We need the fixed core of a tiny outer-rotor motor that hangs under a plastic pad on a racing quadcopter. Taking the pad's lower face as zero and measuring down, it holds two 1.5 x 4 x 1.2 mm bearings, one flush at 0 and one ending at 6.4 mm, and a 2.1 mm stator stack with a 4.76 mm bore whose top is at 3.85 mm; three M1.4 screws on a 6.6 mm circle reach 1.4 mm below the pad, inside a rim of 9.36 mm bore, and two 1.2 mm pegs, 0.7 mm long, stand at 4.3 mm radius, 26 degrees to each side of the direction opposite the motor's lead. That 2 mm lead leaves sideways, centred at 1.05 mm; the motor gives up to 3.0 mN m and 0.44 N of thrust, crashes often, and 200,000 bases are needed a year.

Both bearings and the stack must share one axis, so tube and seats are turned from bar. Aluminium 7075-T6 keeps it light and still holds a 1.4 mm thread.

The tube is 4.7 mm outside, which leaves 0.03 mm all round for adhesive in the stack's bore. A 5.1 mm shoulder sets the stack's height. The bearing seats are 4.02 mm, a slip fit for retaining compound. The wall round the lower one is only 0.34 mm, and a press fit could distort it. Between the seats the bore closes to 3.3 mm, so each bearing has a step to stop on.

The flange is 1.5 mm thick, giving the screws 1.4 mm, or nearly five turns. It is milled to three lugs instead of a full disc. The lead leaves between two of them, close under the pad, and the third fits between the pegs, which stop the motor turning. Small chamfers at the tube's end and the seats start each fit.

CAD program (OpenSCAD, mm):

```openscad
// Motor base. z points up and the pad's lower face lies at z = PAD_Z, so a depth below the pad is PAD_Z - z. The lead leaves along +x.

$fn = 96;
eps = 0.01;

// fits start with a chamfer this long: at 45 degrees, or only this deep on thin metal walls
LEAD_IN = 0.3;
LEAD_TAPER = 0.07;
PAD_Z = 17.1;
MOTOR_PCD = 6.6;
FIRST_SCREW = 60;
// three-lugged flange
BASE_T = 1.5;
BASE_D = 5.6;
LUG_R = 1.3;
LUG_BLEND = 1.1;
SHOULDER_D = 5.1;
TUBE_D = 4.7;
TUBE_BORE = 3.3;
TUBE_Z = 10.7;
BEARING_W = 1.2;
BEARING_SEAT = 4.02;
SCREW_D = 1.4;
STACK_TOP = 13.25;

// A cylinder on the z axis.
module rod(d, z0, z1) {
    translate([0, 0, z0]) cylinder(d = d, h = z1 - z0);
}

// Children at each of the three screws.
module at_screws() {
    for (i = [0:2])
        rotate(FIRST_SCREW + i * 120) translate([MOTOR_PCD / 2, 0]) children();
}

// The motor base's flange: a hub with three lugs.
module flange_plan() {
    offset(r = -LUG_BLEND) offset(delta = LUG_BLEND) {
        circle(d = BASE_D);
        at_screws() circle(LUG_R);
    }
}

// The cutter for a bearing seat, with its mouth at z = 0 and its depth along +z.
module bearing_seat() {
    seat = BEARING_SEAT / 2;
    rotate_extrude()
        polygon([
            [0, -eps],
            [seat + LEAD_TAPER, -eps],
            [seat + LEAD_TAPER, 0],
            [seat, LEAD_IN],
            [seat, BEARING_W],
            [0, BEARING_W]
        ]);
}

module motor_base() {
    tube_r = TUBE_D / 2;
    difference() {
        union() {
            translate([0, 0, PAD_Z - BASE_T]) linear_extrude(BASE_T) flange_plan();
            rod(SHOULDER_D, STACK_TOP, PAD_Z - BASE_T + eps);
            rotate_extrude()
                polygon([
                    [0, TUBE_Z],
                    [tube_r - LEAD_TAPER, TUBE_Z],
                    [tube_r, TUBE_Z + LEAD_IN],
                    [tube_r, STACK_TOP + eps],
                    [0, STACK_TOP + eps]
                ]);
        }
        // a bearing seat at each end
        translate([0, 0, TUBE_Z]) bearing_seat();
        translate([0, 0, PAD_Z]) mirror([0, 0, 1]) bearing_seat();
        rod(TUBE_BORE, TUBE_Z - eps, PAD_Z + eps);
        at_screws() rod(SCREW_D, PAD_Z - BASE_T - eps, PAD_Z + eps);
    }
}

motor_base();
```
